The body you're designing holds a lens barrel under a line CCD, which reads a wafer's edge. Origin: the optical axis, on the body's underside; z is up.

It hangs on a wall whose face is at x 14. The wall has clearance holes for M3 at y ±15, z 8 and 32, and reamed holes for 3 mm dowels at y ±15, z 20. The lens barrel is 15.97 in diameter and runs from z -6 to 26. It slides 2.5 each way to focus and is then locked from the front at z 18. The CCD's board rests at z 41 with M3 screws at y ±16, in slots that let it shift 0.75 each way along x, and the chip hangs below it, within 21 x 22 x 5.

A hood surrounds the body: inner face at x -15, 132 wide. The only load is its own weight, but focus and position must stay put. 300 a year.

Lens and chip must keep their places to each other, so one block holds both. I mill it from aluminium: 27 x 42 x 41, which leaves 2 to the hood.

A 16 bore guides the barrel with 0.03 of play. It goes right through, so the barrel enters from below and the light leaves into the chip's pocket. An M3 set screw from the front locks the focus through the 5 mm wall there.

Behind the bore only 6 mm of metal is left, too little for a blind M3 thread 7.5 deep. The wall's holes at y ±15 lie beside the bore, where there is depth enough. Two dowels pressed 20 above the underside fix height and angle, and the screws only clamp.

The pocket on top is 23.5 x 23.5 and 5.5 deep, with R1.5 corners for the cutter. The board's two threads lie just outside it, on the full top face. A pocket of the chip's own 21 x 22 x 5 would leave no play for the chip or for the board's shift, and R3.5 corners would reach 1.45 into the chip's room. This one leaves 0.5 beside the chip at either end of the shift, 0.75 each way along y and 0.5 under it. The wall in front of the pocket is 1.25 thick.

CAD program (build123d, mm):

```python
"""Camera body. Origin: the optical axis, on the underside."""

import math
from build123d import *

pitch = {3: 0.5, 4: 0.7, 5: 0.8}
drill_point = 118
run_out = 3  # pitches drilled past a blind thread
press = 0.02  # a dowel's tight hole is reamed this much under
long_thread = 7.5
ccd_pocket_r = 1.5
deck_end = 163.5
small_dowel_d = 3
small_dowel_depth = 6
wall_gap = 0.5  # deck_end, wall_x, optic_x, camera_z and focus_screw_z count from the whole machine's datum, not from the body's origin
wall_x = deck_end + wall_gap
optic_x = 150
camera_z, camera_h, camera_w, camera_front = 91.5, 41, 42, -13
camera_screws = [(y, z) for y in (-15, 15) for z in (8, 32)]
camera_dowels = [(y, 20) for y in (-15, 15)]
ccd_pocket, ccd_screw_y = (23.5, 23.5, 5.5), 16  # the chip takes 21 x 22 x 5, and shifts 0.75 each way along x
barrel_d = 16
focus_screw_z = 109.5
UNDER = (Align.CENTER, Align.CENTER, Align.MAX)


def facing(origin, normal):
    """A location whose z points along normal; on an upright face its y points up."""
    across = (1, 0, 0) if normal[2] else (-normal[1], normal[0], 0)
    return Plane(origin, x_dir=across, z_dir=normal).location


def on_top(points, z):
    return [Pos(x, y, z) for x, y in points]


def bored(d, depth):
    Cylinder(d / 2, depth, align=UNDER, mode=Mode.SUBTRACT)


def drilled(d, depth):
    bored(d, depth)
    point = Solid.make_cone(d / 2, 0, d / 2 / math.tan(math.radians(drill_point / 2)), Plane((0, 0, -depth), z_dir=(0, 0, -1)))
    add(point, mode=Mode.SUBTRACT)


def tapped(size, depth):
    drilled(size - pitch[size], depth + run_out * pitch[size])
    bored(size, depth)


def span(x0, x1, width, mode=Mode.ADD):
    """A rectangle from x0 to x1, even about the x axis."""
    with Locations(((x0 + x1) / 2, 0)):
        Rectangle(x1 - x0, width, mode=mode)


ccd_holes = [(0, -ccd_screw_y), (0, ccd_screw_y)]

back = wall_x - optic_x
with BuildPart() as body:
    with BuildSketch():
        span(camera_front, back, camera_w)
    extrude(amount=camera_h)
    Hole(barrel_d / 2)
    with BuildSketch(Plane.XY.offset(camera_h)):
        RectangleRounded(*ccd_pocket[:2], ccd_pocket_r)
    extrude(amount=-ccd_pocket[2], mode=Mode.SUBTRACT)
    with Locations(on_top(ccd_holes, camera_h) + [facing((back, y, z), (1, 0, 0)) for y, z in camera_screws]):
        tapped(3, long_thread)
    with Locations([facing((back, y, z), (1, 0, 0)) for y, z in camera_dowels]):
        drilled(small_dowel_d - press, small_dowel_depth)
    with Locations(facing((camera_front, 0, focus_screw_z - camera_z), (-1, 0, 0))):
        bored(3, -camera_front)

result = body.part
```
